- Needed: a stop that keeps a spring-loaded sleeve on the nose of a hydraulic coupler, and that can be fitted last, from the front.
- Nose: 45.5 mm diameter, with a round groove of 1.5 mm radius and 43.5 mm root diameter, centred 5.5 mm behind the mouth face.
- Sleeve at rest: its bore narrows at 30° to the axis, from 52.1 mm at 2.7 mm behind the mouth face to 47.2 mm at 6.9 mm. This cone comes to rest on the stop.
- For fitting, the sleeve can be held 7.5 mm further back, which bares the groove.
- The sleeve pushes forward with 22 N, and with 400 N when yanked.
- Outdoors, wet and muddy; 50,000 a year.

An open ring of round wire can spread over the nose and snap into the groove without a tool of its own. I use 2.5 mm stainless spring wire (301), which needs no plating outdoors. It is coiled, and cut to leave a 14° gap once it sits in the groove.

Seated, its mean radius is 23 mm, so it touches the groove's root and stands 1.5 mm above the nose, enough to catch the cone. Spreading it over the nose raises the mean radius to 24 mm. That adds 190,000 × 1.25 × (1/23 - 1/24) = 430 MPa of bending, which spring wire stands.

The round section suits the cone. A 400 N yank also presses the ring inward with 400 / tan 30° = 693 N, so the load keeps it seated. With the sleeve held back only the ring's own grip keeps it in, so it is coiled tighter than it sits.

CAD program (OpenSCAD, mm):

```openscad
// Stop ring, drawn as it sits in the groove, not as coiled. The origin is the
// ring's centre, on the nose's axis and 5.5 mm behind the mouth face; Z is the axis.

$fn = 96;

RING_WIRE = 2.5;
RING_R = 23;
RING_GAP_ANGLE = 14;

module ring() {
    rotate_extrude(angle = 360 - RING_GAP_ANGLE)
        translate([RING_R, 0])
            circle(d = RING_WIRE);
}

ring();
```
